Two legs of a drone's landing gear splay apart toward the ground. This member ties them together and carries the aircraft's belly gear. Origin at its middle, y along it, z up.
- The legs are 25 mm aluminium tubes whose axes cross its own at y = ±251, running down along (0.179, ±0.380, −0.908). The joint is permanent.
- Two 20 mm square bars lie across it at y = ±85, their undersides at z = 11. An M5 bolt comes up from below into each.
- When the hose under the aircraft snags, each bar presses down with 175 N.
- Rain, spray and detergent.
- Quantity: 400 a year.

A 22 mm round tube puts its top exactly under the bars and is narrower than the legs, so the weld has room all round. It is 6061-T6 like the legs, and welds to them.

The ends are sawn at the leg axes and notched with a 25 mm cutter set along each leg. The notch then fits the leaning tube closely.

The snagged hose sets the wall. Taken as simply supported, the rail sees 175 N × 166 mm = 29 N m at the bolts. The 5.5 mm bolt holes go through top and bottom, where they weaken it most: a 2 mm wall keeps about 376 mm³ there, so the stress is 77 MPa, of 276. The welds soften the ends, and also hold them stiffly, which moves bending from the bolts to the ends. With quite rigid legs the ends would take 175 N × 166 mm × 336 / 502 = 19 N m. The full tube has 577 mm³ there, so the stress is 34 MPa, of the 105 or so that 6061 keeps beside a weld.

The model, in FreeCAD:

```python
"""Rail. Welded between the legs of a loop."""

import FreeCAD as App
import Part
from FreeCAD import Vector

CLEAR = {3: 3.4, 4: 4.5, 5: 5.5, 6: 6.6}  # clearance holes
ARM_Z = 534
PLATE_T = 3
PLATE_GAP = 57
LOWER_PLATE_Z = ARM_Z - PLATE_GAP / 2 - PLATE_T
LEG_D = 25
SLEEVE_D = 30
LEG_TOP = Vector(150, 106, LOWER_PLATE_Z)  # where the leg's axis meets the lower plate
LEG_FOOT = Vector(246, 310, SLEEVE_D / 2)  # where the axes of leg and skid meet
LEG_WAY = (LEG_FOOT - LEG_TOP).normalize()
RAIL_D, RAIL_WALL, RAIL_Z = 22, 2, 156
CROSSBAR_Y = 85


def leg_point(z):
    """The rear right leg's axis at a height above the floor."""
    return LEG_TOP + LEG_WAY * ((z - LEG_TOP.z) / LEG_WAY.z)


RAIL_END = leg_point(RAIL_Z)


def rail_copes():
    """Where each leg crosses the rail."""
    start = Vector(0, RAIL_END.y, 0) + LEG_WAY * (2 * RAIL_D)
    cope = Part.makeCylinder(LEG_D / 2, 4 * RAIL_D, start, LEG_WAY * -1)
    return [cope, cope.mirror(Vector(0, 0, 0), Vector(0, 1, 0))]


base = Vector(0, 0, -RAIL_END.y)
rail = Part.makeCylinder(RAIL_D / 2, 2 * RAIL_END.y, base)
rail = rail.cut(Part.makeCylinder(RAIL_D / 2 - RAIL_WALL, 2 * RAIL_END.y, base))
rail = rail.rotated(Vector(0, 0, 0), Vector(1, 0, 0), 90)
for cope in rail_copes():
    rail = rail.cut(cope)
for y in (CROSSBAR_Y, -CROSSBAR_Y):
    rail = rail.cut(Part.makeCylinder(CLEAR[5] / 2, 2 * RAIL_D, Vector(0, y, -RAIL_D)))

result = rail
Part.show(result)
```
